On the right side of a small tracked robot, this piece ties the top of the outer track frame together and carries the outer end of the drive shaft. Places are (y rearward, z up) in mm from the robot's datum on the ground: M6 threads face it at (-143, 144), (-128, 144), (100, 144) and (212, 144), and a 24 mm ball bearing, 6 wide, sits on the shaft at (255, 135) and loads it with up to 540 N. The bearing stays on the shaft when the piece comes off sideways for a belt change. A spanner window in the plate behind, from y -170 to -152, must stay open, and a fender skirt hangs 15 mm outside that plate. It works in grit and spray; 20 are needed a year.

Everything it touches lies in one plane, so it is a flat profile, laser-cut from 6 mm 6061 and anodised. Six millimetres matches the bearing's width and leaves 2.6 mm of straight hole under each M6 countersink. The flush heads keep the outer face smooth, 9 mm inside the skirt.

The front end stops at y -152, where the spanner window begins. The bar is about 32 mm high and grows into an eye round the bearing, with at least 8.8 mm of metal beside the hole. Past its 0.5 mm lead-in the seat is 5.5 mm long, so at 540 N it sees only 540 / (24 × 5.5) = 4.1 MPa.

Laser cutting is too coarse for a bearing, so the seat is reamed to 24.01 and lets the outer ring slide. A 0.5 mm lead-in on the inner face guides the rail back over the bearing. The countersinks are on the other face, which makes this a right-hand part.

The part in FreeCAD (millimetres):

```python
"""Right top rail, drawn in side view: x is the robot's y (rearward), y is its z (up), and z = 0 is the outer face."""

import math

import FreeCAD as App
import Part
from FreeCAD import Vector

DRIVE = (255, 135)
BEARINGS = {"6000": (10, 15.1, 26, 8), "6002": (15, 20.4, 32, 9), "6805": (25, 28.8, 37, 7), "6901": (12, 15.8, 24, 6)}  # bore, inner ring, outside, width
RAIL_T = 6
RAIL_Z = 144
MID_BOLT = (100, RAIL_Z)
REAR_BOLT = (212, RAIL_Z)
BLOCK_BOLTS = [(-143, RAIL_Z), (-128, RAIL_Z)]
TOP_RAIL_BOLTS = [*BLOCK_BOLTS, MID_BOLT, REAR_BOLT]
OUTRIGGER = BEARINGS["6901"]
OUTRIGGER_SEAT = OUTRIGGER[2] + 0.01
CLEAR = {2: 2.4, 2.5: 2.9, 3: 3.4, 4: 4.5, 5: 5.5, 6: 6.6, 8: 9}  # clearance holes


def rounded(corners):
    """A face through corners (x, y, radius)."""
    points = [Vector(x, y, 0) for x, y, _ in corners]
    arcs = []
    for i, (_, _, radius) in enumerate(corners):
        corner = points[i]
        back = (points[i - 1] - corner).normalize()
        ahead = (points[(i + 1) % len(points)] - corner).normalize()
        half = back.getAngle(ahead) / 2
        reach = radius / math.tan(half)
        middle = (back + ahead).normalize() * (radius / math.sin(half) - radius)
        arcs.append((corner + back * reach, corner + middle, corner + ahead * reach))
    edges = []
    for i, arc in enumerate(arcs):
        edges.append(Part.LineSegment(arcs[i - 1][2], arc[0]).toShape())
        edges.append(Part.Arc(*arc).toShape())
    return Part.Face(Part.Wire(edges))


def turn(section):
    """Revolves the half section (diameter, z) about z."""
    points = [Vector(d / 2, 0, z) for d, z in section]
    face = Part.Face(Part.makePolygon(points + points[:1]))
    return face.revolve(Vector(0, 0, 0), Vector(0, 0, 1), 360)


def sink(origin, size, depth):
    """Clearance hole with a 90 degree countersink for an ISO 10642 head, sunk from below."""
    head, hole = 2.24 * size, CLEAR[size]
    tool = turn([(0, -1), (head, -1), (head, 0), (hole, (head - hole) / 2), (hole, depth + 1), (0, depth + 1)])
    return tool.translated(Vector(*origin))


TOP_RAIL = [(-152, 129, 4), (226, 127, 20), (246, 112, 16), (276, 118, 18), (276, 160, 20), (-152, 160, 4)]

# bearing seat with a lead-in at the inner face
seat = turn([
    (0, -1),
    (OUTRIGGER_SEAT, -1),
    (OUTRIGGER_SEAT, RAIL_T - 0.5),
    (OUTRIGGER_SEAT + 1, RAIL_T),
    (OUTRIGGER_SEAT + 1, RAIL_T + 1),
    (0, RAIL_T + 1),
]).translated(Vector(*DRIVE, 0))

rail = rounded(TOP_RAIL).extrude(Vector(0, 0, RAIL_T))
for p in TOP_RAIL_BOLTS:
    rail = rail.cut(sink((*p, 0), 6, RAIL_T))
rail = rail.cut(seat)

result = rail
Part.show(result)
```
